The bodywork of a robotic mower floats on four sprung posts, each standing in a blind cup in the sealed chassis lid. This part closes the cup round the post. Heights are from the lid's face.

- Cup: 20.6 mm across and 27 mm deep. Holes for 2.9 mm screws are at (±12, −12) and (0, 17) mm; +y is the mower's rear.
- Plunger: a 10 mm stem that slides upright. Its 19 mm foot has its top 24 mm below the face and must stop after rising 6 mm.
- A spring, 17 mm outside and 15.4 mm inside, stands on that foot and pushes up with 2 N against this part at the lid's face.
- A rubber bellows covers the stem. Its lower cuff has a 14 mm bore and a 24 mm outside, and pulls with up to 7 N.
- The bodywork's rubber lip, 31 mm across, moves 33 mm above the face. It must be met after 6 mm, from any side, at about 120 N. Head-on bumps push it rearward.
- Hose jets; water must not stand here.
- 120,000 a year.

Guide, stop, seal and bumper all sit on one axis, so one acetal moulding does all four jobs, and the plunger slides in it without grease.

The guide is 24.6 mm long, about two and a half stem diameters, so the plunger doesn't tip and jam. Its lower end is 18 mm below the lid's face, where the foot meets it after 6 mm.

A closed fence of 21.5 mm inner radius leaves 6 mm round the lip. A ring works in every direction, and is stiffer than separate pegs. Its edge rises toward the rear, where head-on bumps land.

An O-ring groove 1.2 mm deep lies inside the three screws, so their holes stay outside the seal. The bellows grips a 15 mm collar under a bead 0.24 mm high, low enough to strip from the mould. The fence would hold water, so two holes and channels under the plate drain it.

The model, in CadQuery:

```python
"""Post cap. Guides the plunger, stops it at full lift and seals the cup. Its closed fence meets the bodywork's rubber lip in a bump from any side; two channels drain it.
The origin lies on the post's axis at ground level, so the lid's face is at z = 138."""

import math
import cadquery as cq

DRAFT = 1.5
SMALL_CLEAR = 3.2
BUMP, BUFFER, LIFT = 8, 2, 6  # travel; the last of a bump bends the bodywork's rubber lip
CUP_FLOOR = 111
PLUNGER_D = 10
PLUNGER_FOOT = 3
CAP_T, CAP_SCREWS, CAP_COLLAR, CAP_COLLAR_H = 3.6, [(12, -12), (-12, -12), (0, 17)], 15, 3
COLLAR_BEAD = (0.24, 2)
FENCE_TOP, FENCE_T = (0, 174.5, 0.15), 3  # its edge rises toward the rear, which takes the head-on bumps
SOCKET_LIP = (15.5, 171)
RIM_Z = 134
LID_T = 4
LID_Z = RIM_Z + LID_T


def level(line, y):
    """The height at y of a line given as (y, z, rise)."""
    return line[1] + (y - line[0]) * line[2]


def turned(profile):
    """A section (radius, z), turned about the post's axis."""
    return cq.Workplane("XZ").polyline(profile).close().revolve(360, (0, 0, 0), (0, 1, 0))


def post(d, tip, root, draft=0.75):
    """A boss of diameter d at its tip, which widens toward its root."""
    root_r = d / 2 + abs(root - tip) * math.tan(math.radians(draft))
    return turned([(0, tip), (d / 2, tip), (root_r, root), (0, root)])


low, top, bore, fence = CUP_FLOOR + PLUNGER_FOOT + LIFT, LID_Z + CAP_T, PLUNGER_D / 2, SOCKET_LIP[0] + BUMP - BUFFER
collar, high, r, (bead, neck) = top + CAP_COLLAR_H, level(FENCE_TOP, 30), CAP_COLLAR / 2, COLLAR_BEAD

cap = turned([(0, LID_Z), (fence + FENCE_T + 0.5, LID_Z), (fence + FENCE_T, high), (fence + 0.1, high), (fence - 0.3, top), (0, top)])
cap = cap.cut(
    cq.Workplane("YZ")
    .polyline([(-40, level(FENCE_TOP, -40)), (40, level(FENCE_TOP, 40)), (40, 200), (-40, 200)])
    .close()
    .extrude(250, both=True)
)
cap = cap.union(post(14.4, low, LID_Z + 1))
cap = cap.union(turned([(0, top - 1), (r + 0.3, top - 1), (r + 0.3, top), (r, top + 0.6), (r, top + neck), (r + bead, top + neck + bead), (r + bead, collar - 0.45), (r - 0.1, collar), (0, collar)]))  # the bellows' collar
cap = cap.cut(turned([(bore + 0.7, low), (bore + 0.38, low + 0.5), (bore + 0.14, collar), (0, collar), (0, low)]))
cap = cap.cut(turned([(10.8, LID_Z), (13, LID_Z), (13, LID_Z + 1.2), (10.8, LID_Z + 1.2)]))

# screw holes and drains
lid = cq.Workplane("XY", origin=(0, 0, LID_Z - 1))
cap = cap.cut(lid.pushPoints(CAP_SCREWS).circle(SMALL_CLEAR / 2).extrude(CAP_T + 2))
cap = cap.cut(lid.pushPoints([(fence - 3, 0), (3 - fence, 0)]).circle(3.4 / 2).extrude(CAP_T + 2))

depth = 2.4
taper = depth * math.tan(math.radians(DRAFT))
channel = (
    cq.Workplane("XY", origin=(fence + 1, 0, LID_Z - 1))
    .placeSketch(
        cq.Sketch().rect(12, 4).vertices().fillet(1.9),
        cq.Sketch().rect(12 - 2 * taper, 4 - 2 * taper).vertices().fillet(1.9 - taper).moved(cq.Location(cq.Vector(0, 0, depth))),
    )
    .loft(ruled=True)
)
cap = cap.cut(channel).cut(channel.rotate((0, 0, 0), (0, 0, 1), 180))

result = cap
```
